The port tail panel of a drone has a moving rear surface that steers it in pitch and yaw. A servo moves it through a pushrod.

- Datum: the hinge line, from the panel's root.
- The panel leaves an opening from 32 to 411 mm. Its hollow front wall is round about the hinge, with a radius of 7.7 mm at the root end and 6.0 mm at the tip end.
- The panel's trailing edge runs 65 mm behind the hinge at the root end and 52 mm at the tip end.
- The hinge is a 3 mm carbon rod.
- The pushrod's M3 bolt sits at 115 mm, 22 mm below the hinge.
- Travel: 25° either way.
- Air load 16 N. A stalled servo pushes with 114 N.
- Keep it light.
- 50 a year.

The largest force is the stalled servo's 114 N, not the air's 16 N. I print surface and horn as one piece in PA12, so that no glued or screwed joint takes that push. The horn is 3 mm thick and widens to 21 mm at its root. There, 114 N at 19 mm gives about 10 MPa.

Above the horn a 4 mm rib carries the force into both faces. The rest is hollow with 0.9 mm walls, 2 mm ribs at the thirds and 3 mm ends. A 5 mm bore through all the chambers lets the powder out.

The nose is round about the hinge, with a radius of 7.1 mm falling to about 5.4 mm, so without load it keeps 0.6 mm from the panel at every angle. The surface is 377 mm long, with 1 mm free at each end. A 3.3 mm bore turns on the rod, and the horn's eye has a 3.2 mm hole for the bolt.

With the rod held only at the ends of the opening, the gap would not hold in flight: over 375 mm the air's 16 N bows the surface by 3 to 4 mm in the middle (1550 mm⁴, PA12 at 1.7 GPa), and its nose rubs on the panel. So the rod is also held at 221.5 mm, by a lug on the panel. I ask the panel's designer for it: from the front wall round the rod, 4 mm thick and 7 mm across, with a 3.2 mm hole. The surface has a 6 mm wide slot for it, from the nose to 4.5 mm behind the hinge, between two 3 mm ribs that turn on the rod. That leaves the lug 1 mm on each side and behind, at every angle. With half the span, the bow falls to about 0.1 mm. With 0.25 mm of play at the rod (0.15 mm in the surface, 0.1 mm in the lug), over 0.2 mm of the gap is left.

CAD program (CadQuery, mm):

```python
"""Port ruddervator."""

import math
import cadquery as cq

SLIP = 0.3  # play on the diameter of a printed bore
EDGE = 1.2  # thickness of a trailing edge
TAIL_ROOT, TAIL_TIP, TAIL_SPAN = (781, 1039, 26), (917, 1080, 16), 410  # leading edge, trailing edge, thickness
HINGE_D = 3
RUDDER_X, RUDDER_Y, RUDDER_SWEEP = (33, 410), 973, 7.6
FLAP_WALL = 0.9
RUDDER_HORN_X = 115
HORN = 22
HORN_T = 3
LUG_X, LUG_SLOT, LUG_RIB = sum(RUDDER_X) / 2, (6, 4.5), 3  # the panel's lug round the rod; its slot's width and reach behind the hinge; the rib on each side


def blend(a, b, share):
    return tuple(u + (v - u) * share for u, v in zip(a, b))


def between(rows, x):
    """The row at x, straight between its neighbours."""
    k = min(max(sum(r[0] <= x for r in rows) - 1, 0), len(rows) - 2)
    return blend(rows[k], rows[k + 1], (x - rows[k][0]) / (rows[k + 1][0] - rows[k][0]))


def foil(lead, trail, thick, count=60):
    """Points (y, z) from nose to tail along the upper face of a four-digit aerofoil."""
    points = []
    for k in range(count + 1):
        u = (k / count) ** 2
        half = 5 * thick * (0.2969 * math.sqrt(u) - 0.126 * u - 0.3516 * u ** 2 + 0.2843 * u ** 3 - 0.1036 * u ** 4) + EDGE / 2 * u
        points.append((lead + u * (trail - lead), half))
    return points


def tail_row(x):
    return blend(TAIL_ROOT, TAIL_TIP, x / TAIL_SPAN)


def tail_height(x, y):
    return between(foil(*tail_row(x)), y)[1]


def flap_row(x):
    """Nose radius and chord of the control surface, x along its hinge."""
    sweep = math.radians(RUDDER_SWEEP)
    span, y = x * math.cos(sweep), RUDDER_Y + x * math.sin(sweep)
    return tail_height(span, y) - 0.1, tail_row(span)[1] - y


def flap_body(x0, x1, wall=0.0):
    sections = []
    for x in (x0, x1):
        r, chord = flap_row(x)
        short = 8 if wall else 0
        half = EDGE / 2 + (r - EDGE / 2) * short / chord - wall
        lean = math.asin((r - EDGE / 2) / chord)
        r, y = r - wall, chord - short
        top, bottom = (r * math.sin(lean), r * math.cos(lean)), (r * math.sin(lean), -r * math.cos(lean))
        section = (
            cq.Workplane("YZ", origin=(x, 0, 0))
            .moveTo(*top)
            .threePointArc((-r, 0), bottom)
            .lineTo(y, -half)
            .lineTo(y, half)
            .close()
        )
        sections.append(section.val())
    return cq.Workplane(obj=cq.Solid.makeLoft(sections, True))


def hollow_flap(x0, x1, first=3, more=()):
    """A hollow control surface about its hinge line, with a rib at each third and one over its horn; more lists both faces of each further rib."""
    thirds = [x0 + (x1 - x0) * k / 3 + dx for k in (1, 2) for dx in (-1, 1)]
    walls = sorted([x0 + first, *thirds, RUDDER_HORN_X - 2, RUDDER_HORN_X + 2, *more, x1 - 3])
    flap = flap_body(x0, x1)
    for a, b in zip(walls[::2], walls[1::2]):
        flap = flap.cut(flap_body(a, b, FLAP_WALL))
    end = cq.Workplane("YZ", origin=(x0 - 1, 0, 0))
    hinge_bore = end.circle((HINGE_D + SLIP) / 2).extrude(x1 - x0 + 2)
    rear_bore = end.moveTo(13, -0.5).circle(5 / 2).extrude(x1 - x0 + 2)
    return flap.cut(hinge_bore).cut(rear_bore)


def make_horn(x):
    return (
        cq.Workplane("YZ", origin=(x, 0, 0))
        .polyline([(3, -3), (-4, -HORN), (3.3, -HORN - 2.2), (24, -3)])
        .close()
        .extrude(HORN_T / 2, both=True)
        .moveTo(0, -HORN)
        .circle(4.1)
        .extrude(HORN_T / 2, both=True)
        .moveTo(0, -HORN)
        .circle(1.6)
        .cutThruAll()
    )


def make_ruddervator():
    wide, reach = LUG_SLOT
    ribs = [LUG_X + dx for dx in (-wide / 2 - LUG_RIB, -wide / 2, wide / 2, wide / 2 + LUG_RIB)]
    # slot for the panel's lug, open at the nose
    slot = cq.Workplane("XY").box(wide, 20, 20).translate((LUG_X, reach - 10, 0))
    return hollow_flap(*RUDDER_X, more=ribs).cut(slot).union(make_horn(RUDDER_HORN_X))


result = make_ruddervator()
```
